- Ties two drone arms together just outside the point where they cross, so that they share load.
- Datum: the crossing in plan, midway in height between the arms.
- The arms leave at right angles. Each is a tube 25 mm wide and 30 mm high with R6 corners. Seen from the crossing looking out, the left arm's axis is 17 mm above the datum and the right arm's 17 mm below.
- Grip each arm 107 mm from the crossing.
- A flat cap closes each grip on the tube's far side, with two M3 screws 18.5 mm above and below the tube's axis. It must press on the tube.
- Load: 300 N vertically from one arm to the other.
- Propellers sweep 65 mm or more above the upper arm and below the lower one.
- Outdoors; light; 200 a year.

The arms lie 34 mm apart in height, so this is a sloping beam with a jaw at each end, turned 45 degrees to it. It is milled from 6061-T6 plate: first both faces of the beam, then each jaw on an angle plate.

Each jaw is 18 mm wide and opens 30.2 mm for the 30 mm tube. Its fingers end 0.6 mm short of the tube's far face, so the cap presses on the tube and not on the jaw. They are 6.9 mm thick. 300 N x 12.5 mm over 143 mm³ gives 26 MPa; the 45 N m from carrying it across 151 mm comes on top, to be load tested.

The beam is 12.7 mm thick. Pockets 5 mm deep from both faces leave a 2.7 mm web between ribs of 2 mm, or 1.9 mm where they slope, which saves mass where stress is low. The outer face is longer and has room for two more pockets behind each jaw. Pocket corners have R3.5 for the cutter.

The part in CadQuery (millimetres):

```python
"""Right brace."""

import math
import cadquery as cq

PITCH = {3: 0.5, 4: 0.7, 5: 0.8}  # ISO 262 coarse
GLUE = 0.1  # here the play above and below a tube in its jaw, which is clamped and not glued
TUBE_W = 25
TUBE_H = 30
UPPER_Z, LOWER_Z = 337, 303
CRANK = (UPPER_Z - LOWER_Z) / 2
BRACE_AT, JAW_W, JAW_H, JAW_BACK, JAW_SCREW = 107, 18, 44, 17, 18.5
JAW_NIP = 0.6  # the fingers end this short of the cap, which squeezes the tube when its screws are drawn to 0.3 N m
BRACE_KNEE, BRACE_POCKET, BRACE_RIB, BRACE_CELLS = 35, 5, 2, (-54, -18, 18, 54)
SIDES = (-1, 1)


def block(plane, xs, ys, zs):
    """A box between two values on each axis of a plane."""
    middle = tuple(sum(span) / 2 for span in (xs, ys, zs))
    return cq.Workplane(plane).pushPoints([middle]).box(*(abs(b - a) for a, b in (xs, ys, zs)))


def about(width, middle=0):
    return middle - width / 2, middle + width / 2


def peg(d, start, along, length):
    return cq.Workplane(cq.Plane(origin=start, normal=along)).circle(d / 2).extrude(length)


def tapped(d, start, along, depth):
    """A blind thread, drilled three pitches deeper."""
    return peg(d, start, along, depth).union(peg(d - PITCH[d], start, along, depth + 3 * PITCH[d]))


BRACE_T = JAW_W * math.sin(math.radians(45))
BRACE_OUT = (BRACE_AT + JAW_BACK) * math.sin(math.radians(45))  # the beam's middle from the tubes' crossing
BRACE_HALF = (BRACE_AT - JAW_W / 2 - JAW_BACK) * math.sin(math.radians(45))
CROSSING = cq.Plane(origin=(0, -BRACE_OUT, 0), xDir=(1, 1, 0), normal=(0, 0, 1))  # seen from a brace: its x and y run out along the two arms


def make_right_brace():
    """A ribbed beam along x with a jaw at each end; the jaw at -x takes the upper arm.

    The origin is the beam's middle; the arms cross 87.7 mm from it toward -y, at the same height."""
    near, far, tip = BRACE_AT - JAW_W / 2, BRACE_AT + JAW_W / 2, JAW_NIP - TUBE_W / 2
    high, low, end = CRANK + JAW_H / 2, CRANK - JAW_H / 2, BRACE_AT
    side_view = [(-end, high), (-end, low), (-BRACE_KNEE, low), (BRACE_HALF, -high), (end, -high), (end, -low), (BRACE_KNEE, -low), (-BRACE_HALF, high)]
    slope = 2 * CRANK / (BRACE_HALF + BRACE_KNEE)
    cell_top = high - slope * BRACE_HALF - BRACE_RIB
    plan = [(tip, near), (JAW_BACK, near), (near, JAW_BACK), (near, tip), (far, tip), (far, JAW_BACK), (JAW_BACK, far), (tip, far)]
    brace = (
        cq.Workplane(CROSSING).polyline(plan).close().extrude(high, both=True)
        .intersect(cq.Workplane("XZ").polyline(side_view).close().extrude(end, both=True))
        .cut(block(CROSSING, (-TUBE_W, TUBE_W / 2), about(2 * JAW_W, BRACE_AT), about(TUBE_H + 2 * GLUE, CRANK)))
        .cut(block(CROSSING, about(2 * JAW_W, BRACE_AT), (-TUBE_W, TUBE_W / 2), about(TUBE_H + 2 * GLUE, -CRANK)))
    )
    for side in SIDES:
        brace = brace.cut(tapped(3, CROSSING.toWorldCoords((tip, BRACE_AT, CRANK + side * JAW_SCREW)), CROSSING.xDir, 8))
        brace = brace.cut(tapped(3, CROSSING.toWorldCoords((BRACE_AT, tip, side * JAW_SCREW - CRANK)), CROSSING.yDir, 8))
    for face in SIDES:
        cells = cq.Workplane("XZ", origin=(0, -face * BRACE_T / 2, 0))
        for a, b in zip(BRACE_CELLS, BRACE_CELLS[1:]):
            a, b = a + BRACE_RIB / 2, b - BRACE_RIB / 2
            for lo, hi in ((BRACE_RIB / 2, cell_top), (-cell_top, -BRACE_RIB / 2)):
                cells = cells.polyline([(x, z - slope * x) for x, z in ((a, lo), (b, lo), (b, hi), (a, hi))]).close()
        if face < 0:  # the outer face is longer, and has two more cells behind each jaw
            cells = cells.pushPoints([(s * (BRACE_HALF + 4.5), -s * CRANK + t * 10) for s in SIDES for t in SIDES]).rect(11, 17)
        brace = brace.cut(cells.extrude(-face * BRACE_POCKET).edges("|Y").fillet(3.5))
    return brace


result = make_right_brace()
```
